On top of the rover's mast a drive turns the camera head. One piece a year is needed to lift the head's yoke above that drive and turn with it.

Datum: the drive's output face, up positive. The output is a 37.96 mm disc that stands 3 mm proud of a fixed cover 72 across. It has six M4 threads on a 28 mm circle, 7.5 deep, the first at 30°. The yoke's underside lies at 30, with a 38 mm recess 2 mm deep and the same six holes; the screws come down through the yoke.

A lidar bracket turns with the yoke and begins 40 mm from the axis. No cable passes here. Yoke and head weigh 10 kg, centred 142 mm up; allow 3 g sideways, and 33 N·m of turning torque.

This is a spacer that has to keep two pieces on one axis, so I turn it from 6061-T6 bar and drill it. A recess below fits over the output disc by 2 mm, and a 37.96 mm pilot on top enters the yoke by the same amount. Those fits do the centring, so the screws only clamp. The rim ends 1 mm above the fixed cover and does not rub.

Outside it is 46 mm across, which leaves 4 mm of wall round the recess and 17 mm to the lidar bracket. The middle stays solid, since no cable needs it.

Six 4.5 mm holes run right through, so one set of long M4 screws holds yoke, neck and drive together. A 3 g jolt gives 42 N·m, about 1 kN on the most loaded screw. At 5 kN of preload, friction holds 6 × 5 × 0.15 × 14 = 63 N·m against the 33 N·m needed.

The part in OpenSCAD (millimetres):

```openscad
// Pan neck.

$fn = 96;

CLEAR = 4.5;  // ISO 273 clearance hole, M4
LEAD_IN = 0.5;
PLAY = 0.04;
PILOT = 2;  // how far an output flange enters the piece that it drives

flange = 38;
out_pcd = 28;
out_n = 6;

TILT_Z = 1422;
PAN_FACE = 1280;
NECK_D = 46;
YOKE_Z = -112;
NECK_H = TILT_Z + YOKE_Z - PAN_FACE;

eps = 0.01;

module ring_of(pcd, n, start = 0) {
    for (k = [0 : n - 1])
        rotate([0, 0, start + 360 * k / n])
            translate([pcd / 2, 0, 0])
                children();
}

module half_section() {
    socket_r = flange / 2;
    neck_r = NECK_D / 2;
    spigot_r = (flange - PLAY) / 2;

    polygon([
        [0, 0],
        [socket_r, 0],
        [socket_r, -PILOT + LEAD_IN],
        [socket_r + LEAD_IN, -PILOT],
        [neck_r - LEAD_IN, -PILOT],
        [neck_r, -PILOT + LEAD_IN],
        [neck_r, NECK_H],
        [spigot_r, NECK_H],
        [spigot_r, NECK_H + PILOT - LEAD_IN],
        [spigot_r - LEAD_IN, NECK_H + PILOT],
        [0, NECK_H + PILOT]
    ]);
}

module output_holes() {
    ring_of(out_pcd, out_n, 180 / out_n)
        translate([0, 0, -eps])
            cylinder(d = CLEAR, h = NECK_H + PILOT + 2 * eps);
}

module neck() {
    difference() {
        rotate_extrude() half_section();
        output_holes();
    }
}

neck();
```
